A 3 kW servo motor drives a long shaft directly through a rigid sleeve coupling. It needs a plate between its spacer and the belt case that the shaft comes out of, and the two axes must line up each time it is refitted.

Everything is measured from the shaft's axis, in the plane of the case's face. The spacer has a 95 mm spigot, 4 mm long, and four M8 screws on a 115 mm circle at 45°, which stand 11 mm out of its face. The case has holes for M8 screws at (±35, ±68) and two 10 mm locating pins, a round one at (0, -68) and a diamond one at (0, 68). Its face ends at y = ±80. To left and right, plates that slide for belt tension come in to x = ±57. The motor weighs 10 kg, with its centre about 185 mm behind the plate, and gives 11 N m. It all sits dry under a cover. Ten a year.

The load is light: the motor's weight gives 10 × 9.81 × 0.185 = 18 N m. Alignment decides the design. I mill the plate from 6061-T6, with the spigot bore and the pin holes in one program so that they share a datum.

It is 112 × 160 mm. The width leaves 1 mm to the sliding plates at their closest, and the height matches the case. At 12 mm thick, it takes the four M8 motor screws 11 mm deep, 1.4 diameters, and their ends stay inside it.

The 95 mm bore goes right through, with a lead-in for the spigot, and the coupling has room inside it. Two 10 mm reamed holes fit the pins and bring the plate back to the same place. The four 9 mm screw holes only clamp it.

CAD program (build123d, mm):

```python
"""Motor plate. The spacer's side lies on z = 0, and the case's face on z = 12."""

import math
from typing import NamedTuple
from build123d import *

LEAD_IN = 0.8
FORE_SECTIONS = [(-240, 390, 160, 20), (-205, 390, 160, 20), (-120, 300, 164, 0), (50, 284, 170, 0), (200, 194, 170, 16), (460, 172, 170, 20), (555, 250, 248, 20), (615, 250, 248, 20)]  # x, height, width, middle
MOTOR_PITCH = 115
MOTOR_PLATE_T = 12
MOTOR_PLATE_HALF = 56


class Motor(NamedTuple):
    """A servo motor. Its flange lies on z = 0 and its shaft points down."""
    square: float
    corner: float
    length: float
    cap: float
    flange: float
    spigot: float
    circle: float
    thread: int
    shaft: tuple


WRIST_MOTOR = Motor(108, 68, 220, 40, 14, 95, 115, 8, (24, 50))
DOWEL = (10, 24)


def polar(radius, angle, about=(0, 0)):
    return about[0] + radius * math.cos(math.radians(angle)), about[1] + radius * math.sin(math.radians(angle))


def oblong(x0, x1, y0, y1, r):
    """The outline of a rectangle with round corners."""
    return [(x1 - r, y1 - r, r), (x0 + r, y1 - r, r), (x0 + r, y0 + r, r), (x1 - r, y0 + r, r)]


def belt_points(circles, z=0):
    """Start, middle and end of each arc of a belt laid anticlockwise round circles, each with its direction."""
    leave = [math.atan2(y1 - y0, x1 - x0) - math.acos((r0 - r1) / math.hypot(x1 - x0, y1 - y0)) for (x0, y0, r0), (x1, y1, r1) in zip(circles, circles[1:] + circles[:1])]
    points = []
    for (x, y, r), a, b in zip(circles, leave[-1:] + leave[:-1], leave):
        sweep = (b - a) % math.tau - (math.tau if r < 0 else 0)
        points += [(Vector(x + r * math.cos(t), y + r * math.sin(t), z), Vector(-math.sin(t), math.cos(t))) for t in (a, a + sweep / 2, a + sweep)]
    return points


def belt_wire(points):
    return Wire([edge for k in range(0, len(points), 3) for edge in (Edge.make_three_point_arc(*points[k:k + 3]), Edge.make_line(points[k + 2], points[(k + 3) % len(points)]))])


def outline(circles, z=0):
    return Face(belt_wire([p for p, _ in belt_points(circles, z)]))


def prism(circles, z_from, z_to):
    return Solid.extrude(outline(circles, z_from), (0, 0, z_to - z_from))


PITCH = {3: 0.5, 4: 0.7, 5: 0.8, 6: 1, 8: 1.25, 10: 1.5, 12: 1.75, 16: 2, 20: 2.5}
CLEAR = {3: 3.4, 4: 4.5, 5: 5.5, 6: 6.6, 8: 9, 10: 11, 12: 13.5, 16: 17.5, 20: 22}


class Holes(NamedTuple):
    """Like holes that enter a face. kind: drill, ream or tap."""
    plane: Plane
    spots: list
    d: float
    depth: float
    kind: str = "drill"
    through: bool = True
    fine: float = 0  # a thread's pitch, if it isn't coarse

    def pitch(self):
        return self.fine or PITCH.get(self.d, 0)

    def mouths(self):
        return [self.plane.from_local_coords(spot) for spot in self.spots]

    def places(self, lift=0):
        return [Location(self.plane) * Pos(*spot, lift) for spot in self.spots]

    def drill_depth(self):
        return self.depth + (0 if self.through else {"tap": 3 * self.pitch(), "ream": 0.6, "drill": 0}[self.kind])

    def cutters(self):
        core = {"tap": round(self.d - self.pitch() + 0.01, 1), "ream": self.d - 0.2, "drill": self.d}[self.kind] / 2
        floor = [(0, -self.depth)] if self.through else [(core, -self.depth), (core, -self.drill_depth())] * (self.kind != "drill") + [(0, -self.drill_depth() - core / math.tan(math.radians(59)))]
        cutter = Solid.revolve(Face(Wire.make_polygon([(r, 0, z) for r, z in [(0, 0), (self.d / 2, 0), (self.d / 2, -self.depth), *floor]])), 360, Axis.Z)
        return [place * cutter for place in self.places()]

    def threads(self):
        return [{"male": False, "d": self.d, "pitch": self.pitch(), "from": p, "to": p - self.plane.z_dir * self.depth} for p in self.mouths() if self.kind == "tap"]


def top(z):
    return Plane.XY.offset(z)


def clear(plane, spots, thread, depth):
    return Holes(plane, spots, CLEAR[thread], depth)


def tapped(plane, spots, thread, depth, through=False, fine=0):
    return Holes(plane, spots, thread, depth, "tap", through, fine)


def from_below(holes):
    """The same spots, entered from under their plane."""
    return holes._replace(plane=Plane(holes.plane.origin, holes.plane.x_dir, -holes.plane.z_dir), spots=[(x, -y) for x, y in holes.spots])


def drill(*groups):
    add([cutter for holes in groups for cutter in holes.cutters()], mode=Mode.SUBTRACT)


def circle_of(diameter, angles, about=(0, 0)):
    """Spots on a bolt circle; a number of them straddles the axes."""
    return [polar(diameter / 2, a, about) for a in ([(k + 0.5) * 360 / angles for k in range(angles)] if isinstance(angles, int) else angles)]


def grid(dx, dy, nx=2, ny=2, about=(0, 0)):
    return [(about[0] + (i - (nx - 1) / 2) * dx, about[1] + (j - (ny - 1) / 2) * dy) for j in range(ny) for i in range(nx)]


def seat(d, z_mouth, z_floor, at=(0, 0), plane=Plane.XY):
    """A bore with a lead-in at its mouth."""
    way = math.copysign(LEAD_IN, z_floor - z_mouth)
    section = Face(Wire.make_polygon([(r, 0, z) for r, z in [(0, z_mouth), (d / 2 + LEAD_IN, z_mouth), (d / 2, z_mouth + way), (d / 2, z_floor), (0, z_floor)]]))
    return Location(plane) * Pos(*at) * Solid.revolve(section, 360, Axis.Z)


def motor_holes(motor, place, depth, through=False):
    return tapped(Plane(place), circle_of(motor.circle, 4), motor.thread, depth, through)


BELT_CASE_SPOTS = [(x, y) for x in (-105, -35, 35, 105) for y in (-68, 68)]
MOTOR_SPOTS = grid(MOTOR_PITCH, 0, 3, 1)
MOTOR_PLATE_OUTLINE = oblong(-MOTOR_PLATE_HALF, MOTOR_PLATE_HALF, -FORE_SECTIONS[0][2] / 2, FORE_SECTIONS[0][2] / 2, 6)
PLATE_SPOTS, PLATE_DOWELS = BELT_CASE_SPOTS[2:6], [(0, y) for _, y in BELT_CASE_SPOTS[:2]]
MOTOR_PLATE_HOLES = [from_below(holes) for holes in (clear(top(0), PLATE_SPOTS, 8, MOTOR_PLATE_T), motor_holes(WRIST_MOTOR, Pos(), MOTOR_PLATE_T, True), Holes(top(0), PLATE_DOWELS, DOWEL[0], MOTOR_PLATE_T, "ream"))]
circles = MOTOR_PLATE_OUTLINE
at = MOTOR_SPOTS[1]
holes = MOTOR_PLATE_HOLES
slots = ()

with BuildPart() as plate:
    extrude(outline(circles), MOTOR_PLATE_T, dir=(0, 0, 1))
    add([seat(WRIST_MOTOR.spigot, 0, MOTOR_PLATE_T, at), *(prism(slot, 0, MOTOR_PLATE_T) for slot in slots)], mode=Mode.SUBTRACT)
    drill(*holes)

result = plate.part
```
